This piece slides on the 28.6 mm column of a folding tripod, carries the tops of three legs and holds the screw that locks them. Heights are from its middle plane, radii from the column's axis.

- A snapped-in plastic liner lies between it and the column. The liner is 31.6 mm across at the middle plane and widens at 1.5 degrees a side to its flange, 12 mm above, and its barb, 13.3 mm below.
- Three 5 mm leg pivots lie 120 degrees apart at radius 40 mm, 6 mm below the plane. Each leg's two bars stand 8 mm apart, with a 1 mm washer inside each.
- Midway between two legs and on the middle plane, an M8 screw presses the middle of a loose shoe, 22 wide and 20 high, whose flat back is at radius 18.3. The shoe goes in from the bore, through a window in the liner. The tight screw's handle starts at radius 39.3.
- Loads: 1,250 N from the screw; up to 245 N inward and 20 N down at each pivot.
- Sweat and damp; bright finish.
- 20,000 a year.

The liner, the shoe and three pivots all want shaped seats in one small piece, so it is a zinc die casting, chrome plated. The die parts at the middle plane. The bore therefore narrows to 31.6 mm there, which is the liner's own shape. The collar is 25 mm long, which leaves the liner's barb 0.3 mm to snap past.

The shoe's keyway is open at the top, where the liner's flange covers it, and closed below by a 2.7 mm floor, so the shoe can't fall out. Walls of about 3.5 mm at its sides and 5 mm behind it carry the screw's reaction.

A 17 mm boss runs out to radius 35.5. That gives the M8 thread 16 mm of zinc, two diameters, and stops 3.8 mm short of the handle.

The lugs are 6 mm thick at the pivots, which fills the space between the washers. They end at about radius 49, leaving 6.2 mm of metal outside each 5.2 mm hole. The holes are drilled and the thread is tapped after casting.

CAD program (FreeCAD, mm):

```python
"""Leg collar."""

from math import radians, tan
import FreeCAD as App
import Part
from FreeCAD import Vector

DRAFT = 1.5
SEAT_DRAFT = 0.5
PLAY = 0.2
SLIDE_PLAY = 0.3
M8 = 8
RIVET_D = 5
BASE_D = 28.6
LEG_AZIMUTHS = (90, 210, 330)
LUG_T = 6
HIP_R = 40
COLLAR_R, COLLAR_UP, COLLAR_DOWN, HIP_DROP, LUG_END = 19.5, 12, 13, 6, 49
LOCK_BOSS_D, LOCK_BOSS_END = 17, 35.5
LINER_PLAY = 0.4
LINER_WALL = 1.3
SHOE_W, SHOE_H, SHOE_BACK, SHOE_PLAY, KEYWAY_WALL, KEYWAY_BRIDGE = 22, 20, 18.3, 0.6, 3.5, 5


def slope(depth, angle):
    return depth * tan(radians(angle))


LINER_R = (BASE_D + LINER_PLAY) / 2 + LINER_WALL
KEYWAY_DEPTH = COLLAR_UP + SHOE_H / 2 + SLIDE_PLAY
KEYWAY_W = SHOE_W + SLIDE_PLAY + 2 * slope(KEYWAY_DEPTH, DRAFT)
KEYWAY_BACK = SHOE_BACK + SHOE_PLAY + slope(KEYWAY_DEPTH, DRAFT)


def turned(r, draft):
    """A round body as high as the collar, of radius r at z = 0, widening by draft toward both ends."""
    profile = Part.makePolygon([
        Vector(0, 0, -COLLAR_DOWN),
        Vector(0, -r - slope(COLLAR_DOWN, draft), -COLLAR_DOWN),
        Vector(0, -r, 0),
        Vector(0, -r - slope(COLLAR_UP, draft), COLLAR_UP),
        Vector(0, 0, COLLAR_UP),
        Vector(0, 0, -COLLAR_DOWN),
    ])
    return Part.Face(profile).revolve(Vector(0, 0, 0), Vector(0, 0, 1), 360)


def keyway_outline(inset, z):
    x = KEYWAY_W / 2 - inset
    front, back = -inset, inset - KEYWAY_BACK
    return Part.makePolygon([
        Vector(x, front, z),
        Vector(-x, front, z),
        Vector(-x, back, z),
        Vector(x, back, z),
        Vector(x, front, z),
    ])


def shoe_keyway():
    return Part.makeLoft([
        keyway_outline(0, COLLAR_UP),
        keyway_outline(slope(KEYWAY_DEPTH, DRAFT), COLLAR_UP - KEYWAY_DEPTH),
    ], True, True)


def housing_outline(inset, z):
    """The keyway housing's rounded outline at height z, drawn in by inset."""
    x = KEYWAY_W / 2 + KEYWAY_WALL - KEYWAY_BRIDGE
    front, back = -KEYWAY_BRIDGE, -KEYWAY_BACK
    centres = [(x, front), (-x, front), (-x, back), (x, back)]
    arcs = [
        Part.makeCircle(KEYWAY_BRIDGE - inset, Vector(cx, cy, z), Vector(0, 0, 1), 90 * i, 90 * (i + 1))
        for i, (cx, cy) in enumerate(centres)
    ]
    edges = []
    for arc, following in zip(arcs, arcs[1:] + arcs[:1]):
        edges.append(arc)
        edges.append(Part.makeLine(
            arc.valueAt(arc.LastParameter), following.valueAt(following.FirstParameter)
        ))
    return Part.Wire(edges)


machined = True

lug_half = LUG_T / 2 + slope(HIP_DROP, SEAT_DRAFT)
lug_tip = lug_half - slope(20, SEAT_DRAFT)
lug_draft = Part.Face(Part.makePolygon([
    Vector(0, -lug_tip, -20),
    Vector(0, lug_tip, -20),
    Vector(0, lug_half, 0),
    Vector(0, lug_tip, 20),
    Vector(0, -lug_tip, 20),
    Vector(0, -lug_half, 0),
    Vector(0, -lug_tip, -20),
])).extrude(Vector(2 * LUG_END, 0, 0))
lug = Part.Face(Part.makePolygon([
    Vector(LINER_R, LUG_T, 1 - COLLAR_DOWN),
    Vector(LUG_END - 0.5, LUG_T, -15),
    Vector(LUG_END, LUG_T, 0),
    Vector(LUG_END - 0.2, LUG_T, 7),
    Vector(LINER_R, LUG_T, COLLAR_UP - 1),
    Vector(LINER_R, LUG_T, 1 - COLLAR_DOWN),
])).extrude(Vector(0, -2 * LUG_T, 0))
lug = lug.makeFillet(6, [
    e for e in lug.Edges
    if all(LUG_END - 1 < v.X < LUG_END - 0.1 for v in e.Vertexes)
])
lug = lug.common(lug_draft)
if machined:
    lug = lug.cut(Part.makeCylinder(
        (RIVET_D + PLAY) / 2, 2 * LUG_T, Vector(HIP_R, LUG_T, -HIP_DROP), Vector(0, -1, 0)
    ))

collar = turned(COLLAR_R, -DRAFT)
collar = collar.makeFillet(1, [
    e for e in collar.Edges if e.isClosed() and abs(e.CenterOfMass.z) > 1
])

for end in (COLLAR_UP, -COLLAR_DOWN):
    collar = collar.fuse(Part.makeLoft([
        housing_outline(0, 0),
        housing_outline(slope(abs(end), DRAFT), end),
    ], True, True))

for azimuth in LEG_AZIMUTHS:
    collar = collar.fuse(lug.rotated(Vector(0, 0, 0), Vector(0, 0, 1), azimuth))

collar = collar.fuse(
    Part.makeCylinder(LOCK_BOSS_D / 2, LOCK_BOSS_END, Vector(0, 0, 0), Vector(0, -1, 0))
)
collar = collar.cut(turned(LINER_R, DRAFT))
collar = collar.cut(shoe_keyway())
if machined:
    collar = collar.cut(
        Part.makeCylinder(M8 / 2, LOCK_BOSS_END, Vector(0, 0, 0), Vector(0, -1, 0))
    )  # M8

result = collar.removeSplitter()
Part.show(result)
```
